- A rib half way along each side of a drone's centre wing. It holds three tubes in place and supports the skins. Foam is poured round it into the open wing, with only the lower skin on. The foam is then sanded flush with the rib's top edge, and the upper skin is bonded on.
- Section: NACA 3413, 330 mm chord, thickened in proportion to the distance aft, to a trailing edge 2.6 mm thick; skins 0.8 mm thick. Datum: leading edge, y aft, z above the chord.
- Tubes through it: 28 mm at (95, 9.5), 32 mm at (130, 10) and 15.875 mm at (200, 10.5).
- A seam tape lines the nose back to y 8. A strip fills the tail from y 320.
- Four waxed bars lie through the wing during pouring and are then drawn out endways. They span y 16-44, 50-76, 152-186 and 233-267, and stay 4.5 mm inside the skins' glue line.
- The foam on both sides should lock to the rib.
- Air load: about 45 N in a 3 g gust.
- 120 a year.

The load is small, so accuracy and weight matter more than strength. Laser-cut 3 mm birch plywood holds the tube positions, bonds to skins and foam, and needs no tooling.

The outline sits 0.95 mm inside the aerofoil: 0.8 mm of skin and 0.15 mm of glue. It starts at y 9 to clear the seam tape and stops at 92% of the chord, short of the tail strip.

Tube holes are 0.2 mm over size, enough to thread the rib along and still bond it. Four windows are 0.2 mm larger than the bars all round, with 3.2 mm corners; 4.3 mm of wood stays above and below them. Windows of exactly the bars' size leave no play for wax or cutting tolerance, and the bars can jam in the rib.

An 8 mm hole at 68% of the chord fills with foam and keys the core through the rib.

The part in CadQuery (millimetres):

```python
"""Centre rib, drawn flat: x runs aft from the leading edge and y up from the chord (the brief's y and z); z is its thickness."""

import math
import cadquery as cq

BOND = 0.15  # glue line
SIDES = (1, -1)  # upper and lower surface
PLY = 3  # birch plywood of ribs, formers and shelves
THICKNESS, CAMBER, CAMBER_AT, EDGE_HALF = 0.13, 0.03, 0.4, 1.3
WING_WALL = 0.8
RIB_NOSE = 9
RIB_END = 0.92
ROOT_CHORD = 330
MAIN_SPAR = (95, 9.5)
REAR_SPAR = (200, 10.5)
MAIN_SPAR_D = 28
REAR_SPAR_D = 15.875
TORQUE_TUBE = (130, 10)
TORQUE_TUBE_D = 32
CORE_COVER, CHANNEL_R, KEY_HOLE = 4.5, 3, (0.68, 8)  # foam under the skin; the hole that keys it to a rib: share of the chord, diameter
CENTRE_CHANNELS = ((16, 44), (50, 76), (152, 186), (233, 267))  # front and back
BAR_PLAY = 0.2  # all round each waxed bar in a rib's window, for wax and cutting tolerance


def foil_height(share, chord, side):
    """The upper (1) or lower (-1) surface of a four-digit NACA section, at that share of its chord."""
    half = 5 * THICKNESS * (0.2969 * math.sqrt(share) - 0.126 * share - 0.3516 * share**2 + 0.2843 * share**3 - 0.1036 * share**4)
    line = CAMBER * (1 - ((share - CAMBER_AT) / (CAMBER_AT if share < CAMBER_AT else 1 - CAMBER_AT)) ** 2)
    return chord * (line + side * half) + side * EDGE_HALF * share


def foil(chord, side, wall=0, end=1):
    """One surface from the leading edge aft to the share `end` of the chord, a wall's thickness inside the skin."""
    points = [(wall, 0)]
    for k in range(1, 19):
        share = end * (1 - math.cos(math.pi * k / 40)) / (1 - math.cos(math.pi * 18 / 40))
        z, before, after = (foil_height(share + d, chord, side) for d in (0, -1e-4, 1e-4))
        angle = math.atan2(after - before, 2e-4 * chord)
        points.append((share * chord + side * wall * math.sin(angle), z - side * wall * math.cos(angle)))
    return points


def channel_corner(y, side):
    """A corner of a core's channel, under the skin and its cover of foam."""
    return y, foil_height(y / ROOT_CHORD, ROOT_CHORD, side) - side * (WING_WALL + BOND + CORE_COVER)


def key_hole_at(chord):
    return KEY_HOLE[0] * chord, sum(foil_height(KEY_HOLE[0], chord, side) for side in SIDES) / 2


CENTRE_SPARS = ((MAIN_SPAR, MAIN_SPAR_D), (REAR_SPAR, REAR_SPAR_D))
CENTRE_TUBES = (*CENTRE_SPARS, (TORQUE_TUBE, TORQUE_TUBE_D))

# A whole aerofoil section, cut off square at the share RIB_END of its chord
upper, lower = (foil(ROOT_CHORD, side, WING_WALL + BOND, RIB_END) for side in SIDES)
rib = (
    cq.Workplane("XY")
    .spline(upper, parameters=list(range(len(upper))))
    .lineTo(*lower[-1])
    .spline(lower[::-1], parameters=list(range(len(lower))))
    .close()
    .extrude(PLY)
)

# room for the seam tape
rib = rib.cut(cq.Workplane("XY").rect(2 * RIB_NOSE, 40).extrude(PLY))

# holes for the spars and the torque tube
for place, d in CENTRE_TUBES:
    rib = rib.cut(cq.Workplane("XY").pushPoints([place]).circle(d / 2 + 0.1).extrude(PLY))

# a window for each channel
for front, back in CENTRE_CHANNELS:
    window = (
        cq.Workplane("XY")
        .polyline([channel_corner(front, -1), channel_corner(back, -1), channel_corner(back, 1), channel_corner(front, 1)])
        .close()
        .offset2D(BAR_PLAY, "intersection")
        .extrude(PLY)
        .edges("|Z")
        .fillet(CHANNEL_R + BAR_PLAY)
    )
    rib = rib.cut(window)

rib = rib.cut(cq.Workplane("XY").pushPoints([key_hole_at(ROOT_CHORD)]).circle(KEY_HOLE[1] / 2).extrude(PLY))

result = rib
```
